A six-rotor camera drone holds each arm between two identical side pieces, which stand between its lower and upper plates. Design that side piece. Positions are radius from the craft's centre and height from the arm's axis, in mm.

- Plates: inner faces at heights -20 and +20, 3 mm thick below and 2 above. Each has 3.4 mm holes for M3 x 8 screws at radii 136 and 152, centred 2.5 mm from the side piece's inner face. The upper plate ends at radius 156.5, and the space beyond it is free.
- Arm sleeve: bears on the inner side with two flanges, 34 high and 6 wide, at radii 141 and 161. It has M3 threads at (141, -13.5) and (161, +13.5), and 3 mm steel pins standing out 5 mm at (141, +13.5) and (161, -13.5).
- Load: each pair carries 22 N upward at radius 425.
- The arm must sit true to about 0.2°.
- Outdoors, dry.
- 2,400 a year.

Half the thrust, 11 N, acts 281 mm outboard of the middle of the plate screws. That is 3.1 N m, or about 77 N along each edge across the 40 mm between plates. A flat piece carries this in its own plane, so I laser-cut it from 5 mm 6061-T6 and need no bends.

The plate screws enter its edges. An M3 thread leaves 1 mm of metal on each side, so the holes are drilled and tapped in a jig, with 7 mm of thread.

The sleeve's screws pass through 3.4 mm holes. The pins locate it in holes reamed to 3.1: 0.1 mm of play over the 33.6 mm between pins is under 0.2°.

A 24 by 16 mm window between the fixings takes out 5 g and leaves the flange corners seated. Outboard of the upper plate, an ear 11 mm wide with a slotted eye rises to 34 mm.

The model, in build123d:

```python
"""Arm cheek. x is the radius on the craft, y the height above the arm's axis."""

from build123d import *

PITCH = {2: 0.4, 2.5: 0.45, 3: 0.5, 6: 1}
CLEAR = {2: 2.4, 2.5: 2.9, 3: 3.4}
SLEEVE_R = 138
FLANGE_AT = (3, 23)
ROOT_PITCH = 27
DOWEL_EYE = 3.1
CHEEK_T, CHEEK_IN, CHEEK_OUT, CHEEK_SCREWS, CHEEK_THREAD = 5, 131, 168, (136, 152), 7
CHEEK_CUT = 8
CHEEK_WINDOW = (24, 16)
EAR_W, EAR_TOP, EAR_EYE = 11, 34, (8, 5)
STACK_GAP = 40
BASE = (Align.CENTER, Align.CENTER, Align.MIN)
DOWN = (0, 0, -1)
SIDES = (1, -1)


def hole(at, along, d, depth):
    return {"at": list(at), "along": list(along), "d": d, "depth": depth}


def tapped(at, along, m, depth):
    """A thread of that depth, in a hole that is drilled three pitches deeper."""
    return {**hole(at, along, round(m - PITCH[m], 2), depth + 3 * PITCH[m]), "tap": m, "tap_depth": depth}


def through(points, d, top):
    return [hole((x, y, top), DOWN, d, top) for x, y in points]


def drill(holes):
    """Cuts the holes from the piece that is being built."""
    for h in holes:
        with Locations(Plane(tuple(h["at"]), z_dir=tuple(h["along"]))):
            Cylinder(h["d"] / 2, h["depth"], align=BASE, mode=Mode.SUBTRACT)
            if "tap" in h:
                Cylinder(h["tap"] / 2, h["tap_depth"], align=BASE, mode=Mode.SUBTRACT)


ROOT_SCREWS, ROOT_DOWELS = [[(way * s * ROOT_PITCH / 2, z) for s, z in zip(SIDES, FLANGE_AT)] for way in SIDES]  # across and along the sleeve


def reamed(holes):
    return [{**h, "reamed": True} for h in holes]


def root_holes(place):
    """A cheek's holes for the sleeve; place gives the cheek's point for each of the sleeve's."""
    return through([place(*at) for at in ROOT_SCREWS], CLEAR[3], CHEEK_T) + reamed(through([place(*at) for at in ROOT_DOWELS], DOWEL_EYE, CHEEK_T))


def on_arm_cheek(across, along):
    return (SLEEVE_R + along, -across)


ARM_CHEEK_HOLES = root_holes(on_arm_cheek) + [tapped((r, s * STACK_GAP / 2, CHEEK_T / 2), (0, -s, 0), 3, CHEEK_THREAD) for s in SIDES for r in CHEEK_SCREWS]

half, ear = STACK_GAP / 2, CHEEK_OUT - EAR_W
with BuildPart() as cheek:
    with BuildSketch() as side:
        Polygon((CHEEK_IN, -half), (CHEEK_OUT - CHEEK_CUT / 2, -half), (CHEEK_OUT, CHEEK_CUT - half), (CHEEK_OUT, EAR_TOP), (ear, EAR_TOP), (ear, half), (CHEEK_IN, half), align=None)
        fillet(side.vertices().group_by(Axis.Y)[-1], 5)
        fillet([v for v in side.vertices() if v.Y < 0 or v.X == CHEEK_IN], 1.5)
        with Locations((ear + EAR_W / 2, EAR_TOP - 7)):
            SlotOverall(*EAR_EYE, rotation=90, mode=Mode.SUBTRACT)
        with Locations(on_arm_cheek(0, sum(FLANGE_AT) / 2)):
            RectangleRounded(*CHEEK_WINDOW, 4, mode=Mode.SUBTRACT)
    extrude(amount=CHEEK_T)
    drill(ARM_CHEEK_HOLES)

result = cheek.part
```
